In a pool cleaner, this frame holds a 0.5 mm thick, 200 micron mesh flat over a dirt tray. Datum: the tray's rim, z = 0, origin at its centre. A quarter of the rim's outer line runs round these circles (x, y, radius; minus is hollow): (152, 0, -27.5), (143, 42, 13), (120, 95, 14), (88, 120, 18), (58, 169, -39), (48, 114, 15), (11, 113, -19). The tray wall is 2.5 mm thick inside it.

In the middle stands a shaft, 104 x 135 mm inside with 15.5 mm corner radii, with a 2 mm wall and its top at z = 0. The shaft is open to the pool at its foot. A housing of 98.5 x 129.5 mm passes through. Above the frame it steps out by 2 mm a side, to 102.5 x 133.5 mm. The underside of this shoulder and the stops over the tray's rim stand at z = 3.1.

Water rises through the mesh at 90 l/min and no grit may pass the edges. Owners lift it out and rinse it. Make 50,000 a year.

The frame is handled wet and knocked out against a bin, so it is PP, which gives without cracking and stands chlorine. It is moulded round the mesh, which leaves no glue line or gap for grit.

It is 3 mm thick, so it can rise by only 0.1 mm before it meets the stops. A band 7 mm wide follows the tray's rim and another surrounds the shaft. Eight ribs, 3.5 mm wide, join them and divide the mesh into windows, which limits how far suction can bow it. The ribs lie above the mesh, on the side toward which the water pushes.

Underneath, a skirt 1.3 mm thick reaches 5.5 mm into the tray, and a collar does the same inside the shaft. Both have 0.3 to 0.5 mm of play. They centre the frame and make any leak path turn a corner. The opening clears the housing by about 0.5 mm a side. Grit from the shaft could pass there, but the housing's shoulder covers the gap: it overlaps the inner band by 1.5 mm and stands at most 0.1 mm above it, half the mesh's opening.

The model, in FreeCAD:

```python
"""Filter frame. Moulded over the mesh; its skirt goes into the tray's basin and its collar into the shaft."""

import math
import FreeCAD as App
import Part
from FreeCAD import Vector


def polar(radius, angle, centre=(0, 0)):
    return centre[0] + radius * math.cos(math.radians(angle)), centre[1] + radius * math.sin(math.radians(angle))


QUARTERS = ((1, 1), (-1, 1), (-1, -1), (1, -1))
POD_X = 48.5
POD_Y = 64
POD_R = 12
BASIN_TOP = [(152, 0, -27.5), (143, 42, 13), (120, 95, 14), (88, 120, 18), (58, 169, -39), (48, 114, 15), (11, 113, -19)]
SHAFT_OUT, SHAFT_WALL = 5.5, 2
FILTER_T, FILTER_BAND, FILTER_RIB, MESH_T = 3, 7, 3.5, 0.5
FILTER_SKIRT, SKIRT_INSET, SKIRT_T = 5.5, 3, 1.3


def lean(height, angle):
    """How far a drafted face moves sideways over that height."""
    return height * math.tan(math.radians(angle))


def both_sides(half):
    """Mirrors half an outline about the X axis."""
    whole = half + [(x, -y, r) for x, y, r in half[::-1]]
    return [c for c, before in zip(whole, whole[-1:] + whole) if c != before]


def all_round(quarter):
    """Mirrors a quarter of an outline about both axes."""
    return both_sides(quarter + [(-x, y, r) for x, y, r in quarter[::-1]])


def belt(circles, inset=0.0, z=0.0):
    """The closed outline of lines and arcs that runs round the circles, moved in by inset."""
    circles = [(x, y, r - inset) for x, y, r in circles]
    normals = []
    for (x0, y0, r0), (x1, y1, r1) in zip(circles, circles[1:] + circles[:1]):
        ratio = (r0 - r1) / math.hypot(x1 - x0, y1 - y0)
        normals.append(math.degrees(math.atan2(y1 - y0, x1 - x0) - math.acos(ratio)))
    edges = []
    for k, (x, y, r) in enumerate(circles):
        start, way = normals[k - 1], math.copysign(1, r)
        sweep = way * (way * (normals[k] - start) % 360)
        arc = [Vector(*polar(r, start + sweep * f, (x, y)), z) for f in (0, 0.5, 1)]
        edges.append(Part.Arc(*arc).toShape())
        x1, y1, r1 = circles[(k + 1) % len(circles)]
        landing = Vector(*polar(r1, normals[k], (x1, y1)), z)
        edges.append(Part.LineSegment(arc[2], landing).toShape())
    return Part.Wire(edges)


def oblong(half_x, half_y, radius):
    return all_round([(half_x - radius, half_y - radius, radius)])


def drafted(circles, *levels):
    """A solid on that outline through levels (z, inset)."""
    return Part.makeLoft([belt(circles, inset, z) for z, inset in levels], True, True)


def block(x0, x1, y0, y1, root, tip, angle):
    """A rib or pad from z = root to z = tip, where it has the sizes given."""
    wires = []
    for z, g in ((root, lean(abs(tip - root), angle)), (tip, 0)):
        corners = [Vector(x0 - g, y0 - g, z), Vector(x1 + g, y0 - g, z), Vector(x1 + g, y1 + g, z), Vector(x0 - g, y1 + g, z)]
        wires.append(Part.makePolygon(corners + corners[:1]))
    return Part.makeLoft(wires, True, True)


POD = oblong(POD_X, POD_Y, POD_R)
FILTER = all_round(BASIN_TOP)


def make_filter_mesh():
    """Polyester mesh of 200 microns, drawn as a plain sheet"""
    up = Vector(0, 0, MESH_T)
    sheet = Part.Face(belt(FILTER, SKIRT_INSET + SKIRT_T + 0.4)).extrude(up)
    return sheet.cut(Part.Face(belt(POD, -5.5)).extrude(up))


frame = drafted(FILTER, (0, 0), (FILTER_T, 0.1))

ribs = [block(40, 170, -FILTER_RIB / 2, FILTER_RIB / 2, MESH_T, FILTER_T, 2).rotated(Vector(0, 0, 0), Vector(0, 0, 1), a) for a in (0, 90, 180, 270)]
for a, b in QUARTERS:
    rib = block(0, 130, -FILTER_RIB / 2, FILTER_RIB / 2, MESH_T, FILTER_T, 2)
    rib.rotate(Vector(0, 0, 0), Vector(0, 0, 1), math.degrees(math.atan2(b * 0.8, a)))
    rib.translate(Vector(a * (POD_X - POD_R), b * (POD_Y - POD_R), 0))
    ribs.append(rib)

windows = drafted(FILTER, (0, FILTER_BAND), (FILTER_T, FILTER_BAND - 0.1))
windows = windows.cut(drafted(POD, (0, -1.2 - FILTER_BAND), (FILTER_T, -1.1 - FILTER_BAND)))
frame = frame.cut(windows.cut(ribs))

skirt = drafted(FILTER, (-FILTER_SKIRT, SKIRT_INSET), (0, SKIRT_INSET - 0.1))
skirt = skirt.cut(drafted(FILTER, (-FILTER_SKIRT, SKIRT_INSET + SKIRT_T), (0, SKIRT_INSET + SKIRT_T + 0.1)))
frame = frame.fuse(skirt)

collar = drafted(POD, (-FILTER_SKIRT, SHAFT_WALL - SHAFT_OUT + 0.5), (0, SHAFT_WALL - SHAFT_OUT + 0.3))
frame = frame.fuse(collar).removeSplitter()
frame = frame.cut(drafted(POD, (-FILTER_SKIRT, -1.35), (FILTER_T, -1.2)))
frame = frame.cut(make_filter_mesh())

result = frame.removeSplitter()
Part.show(result)
```
